The shaft joins a motor's bell and a propeller to two bearings. Heights are from the motor's mounting face.

The bearings have 4 mm bores and sit at 2 to 6 and 9 to 13 mm. The bell's hub has a 5 mm bore from 14.4 to 17.5 mm and must never turn or creep on the shaft, even while a stiff lock nut is being driven. On the hub sits a propeller 7 mm high with a 5.1 mm bore, under an M5 nut 6.2 mm high.

The rotor pulls upward with 12 N at up to 30,000 rpm. It has to be retained from below without squeezing the bearings, and released from there through a 7 mm opening in the arm. Crashes will try to bend it. We need 2,000 a year.

Running fits and crash bending call for a hard, straight shaft. Stainless steel 420 is turned, hardened to 48 HRC and ground on its seats.

The journal is 3.994 mm and slides into both bearings. A 5.6 mm step lands on the upper bearing's inner ring, and a 7 mm flange above it stops the bell. The bell's seat is 5.03 mm, a 0.03 mm press that has to resist the lock nut's drag. Above it the 5 mm stud carries M5 thread for 8.5 mm and ends at 32 mm, 1.3 mm past the nut.

The lower end stops at 1.9 mm, 0.1 mm below the bearing. A washer screwed against it seats on the shaft and leaves that 0.1 mm as end play. Its M2.5 thread is 5 mm deep. The thread's 2.05 mm drilling runs right through and saves about 0.6 g.

CAD program (build123d, mm):

```python
"""Motor shaft."""

from build123d import *

TUBE_TOP = 13
BEARING_BORE = 4
BEARING_W = 4
BEARING_RING_D = 5.6
BEARING_Z = (2, TUBE_TOP - BEARING_W)
CAP_HUB_Z = 14.4
SEAT_Z = 17.5
SHAFT_D = 5
SHAFT_TOP = 32
SHAFT_BORE = 2.05
SHAFT_KEEPER_THREAD = 5
SHAFT_PRESS, JOURNAL_PLAY, END_PLAY, FLANGE_D, FLANGE_T = 0.03, 0.006, 0.1, 7, 0.8  # the cap's press fit holds the shaft against the lock nut's drag
SHAFT_END = BEARING_Z[0] - END_PLAY
LEAD_IN = 0.3
MID = (Align.CENTER, Align.CENTER, Align.MIN)


def outline(corners, plane=Plane.XY):
    """A face through corners (x, y, radius)."""
    with BuildSketch(plane) as sketch:
        with BuildLine():
            Polyline([c[:2] for c in corners], close=True)
        make_face()
        for x, y, r in corners:
            if r:
                fillet(sketch.vertices().sort_by_distance((x, y, 0))[0], r)
    return sketch.sketch


def section(points):
    """Half a round piece's section, from points (radius, height)."""
    return outline([(r, z, 0) for r, z in points], Plane.XZ)


def shaft_profile(stock=0):
    """The shaft's outside (radius, height): from the journal's end to the flange, and from there to the thread's end. stock: left on the ground seats."""
    journal, fit, stud = (BEARING_BORE - JOURNAL_PLAY) / 2 + stock, (SHAFT_D + SHAFT_PRESS) / 2 + stock, SHAFT_D / 2
    lower = [(journal - LEAD_IN - stock, SHAFT_END), (journal, SHAFT_END + LEAD_IN + stock), (journal, TUBE_TOP), (BEARING_RING_D / 2, TUBE_TOP),
             (BEARING_RING_D / 2, CAP_HUB_Z - FLANGE_T), (FLANGE_D / 2, CAP_HUB_Z - FLANGE_T)]
    upper = [(FLANGE_D / 2, CAP_HUB_Z), (fit, CAP_HUB_Z), (fit, SEAT_Z - 0.4), (stud, SEAT_Z - 0.1), (stud, SHAFT_TOP - 0.6), (stud - 0.6, SHAFT_TOP)]
    return lower, upper


lower, upper = shaft_profile()
with BuildPart() as shaft:
    revolve(section([(SHAFT_BORE / 2, SHAFT_END), *lower, *upper, (SHAFT_BORE / 2, SHAFT_TOP)]))
    with Locations((0, 0, SHAFT_END)):
        Cylinder(2.5 / 2, SHAFT_KEEPER_THREAD, align=MID, mode=Mode.SUBTRACT)

result = shaft.part
```
